- Positive charging contact on the side of a driverless truck. The charger's sprung contact presses on its front face.
- It carries 100 A for two hours at a time, behind a 125 A fuse.
- It sits in a pocket in a plastic plate: 130.5 x 19.5, corner radius 3.5, 8.5 deep. Its face must stand at least 1 proud, so that the charger meets metal first.
- From the pocket's centre: two M5 screws come from behind at 40 left and right, and reach 4.5 past the pocket's floor.
- A round brass terminal, Ø14 with a pilot Ø7.9 x 5, meets the back at the centre. The current path must not depend on the plastic staying tight.
- The front stays whole: no holes or screw heads.
- Indoors, dusty. 200 a year.

Brass conducts well, resists corrosion and solders easily. From the end of the bar to its middle, 65 mm of 19 x 10 section has about 21 µΩ, so 100 A makes only 0.2 W of heat.

The bar is 130 x 19 with 4 mm corners, which leaves 0.25 all round in the pocket. It is laser cut from 10 mm sheet and tumbled, so no edge catches the charger. At 10 thick it stands 1.5 proud.

The blind M5 holes need that thickness too. With 5.8 of thread, run-out and the drill's point they end about 0.5 under the front face, so an 8 mm bar would be pierced.

The screws only hold the bar in place. The current leaves through the terminal, whose pilot is silver-soldered into a Ø8 seat, 5.5 deep, in the middle of the back. If the plastic creeps, that joint doesn't loosen.

The model, in build123d:

```python
"""Long contact."""

import math
from build123d import *

PITCH = {3: 0.5, 4: 0.7, 5: 0.8, 6: 1, 8: 1.25, 10: 1.5, 12: 1.75, 16: 2}  # ISO 261 coarse
TAP_DRILL = {3: 2.5, 4: 3.3, 5: 4.2, 6: 5, 8: 6.8, 10: 8.5, 12: 10.2, 16: 14}


def pm(v):
    return (-v, v)


LONG_CONTACT = (130, 19)
CONTACT_T = 10
LONG_STUDS = pm(40)
TERMINAL_PILOT = (8, 5)
CUT = Mode.SUBTRACT


def sin(a):
    return math.sin(math.radians(a))


def tan(a):
    return math.tan(math.radians(a))


def outline(*points):
    """A face through corners (u, v), or (u, v, radius) where the corner is rounded."""
    corners = []
    for k, p in enumerate(points):
        here = Vector(p[0], p[1])
        if len(p) < 3 or not p[2]:
            corners.append([here])
            continue
        a, b = ((Vector(q[0], q[1]) - here).normalized() for q in (points[k - 1], points[(k + 1) % len(points)]))
        half = a.get_angle(b) / 2
        corners.append([here + a * p[2] / tan(half), here + (a + b).normalized() * (p[2] / sin(half) - p[2]), here + b * p[2] / tan(half)])
    edges = []
    for this, after in zip(corners, corners[1:] + corners[:1]):
        if len(this) == 3:
            edges.append(Edge.make_three_point_arc(*this))
        if (after[0] - this[-1]).length > 1e-5:
            edges.append(Edge.make_line(this[-1], after[0]))
    face = Face(Wire(edges))
    return face if face.normal_at().Z > 0 else -face


def rect(u0, u1, v0, v1, r=0):
    return outline((u0, v0, r), (u1, v0, r), (u1, v1, r), (u0, v1, r))


def toward(at, way):
    """A place whose z axis points that way."""
    return Location(Plane(at, z_dir=way))


def tap(d, depth, points, way=(0, 0, -1)):
    """Blind threads, with the core hole three pitches deeper and the drill's point."""
    core, deep = TAP_DRILL[d] / 2, depth + 3 * PITCH[d]
    tool = Solid.revolve(Plane.XZ * outline((0, 0), (d / 2, 0), (d / 2, depth), (core, depth), (core, deep), (0, deep + core / tan(59))), 360, Axis.Z)
    add([toward(p, way) * tool for p in points], mode=CUT)


def turned(*profile, mode=Mode.ADD):
    """Revolves corners (radius, z) about z."""
    add(Solid.revolve(Plane.XZ * outline(*profile), 360, Axis.Z), mode=mode)


def slab(face, t, plane=Plane.XY, mode=Mode.ADD):
    extrude(plane * face, t, dir=plane.z_dir, mode=mode)


size = LONG_CONTACT
studs = LONG_STUDS
power = True

with BuildPart() as bar:
    slab(rect(*pm(size[0] / 2), *pm(size[1] / 2), 4), CONTACT_T)
    tap(5, 5.8, [(x, 0, 0) for x in studs], (0, 0, 1))
    if power:  # the terminal's seat
        r, depth = TERMINAL_PILOT[0] / 2, TERMINAL_PILOT[1] + 0.5
        turned((0, 0), (r, 0), (r, depth), (0, depth + r / tan(59)), mode=CUT)

result = bar.part
```
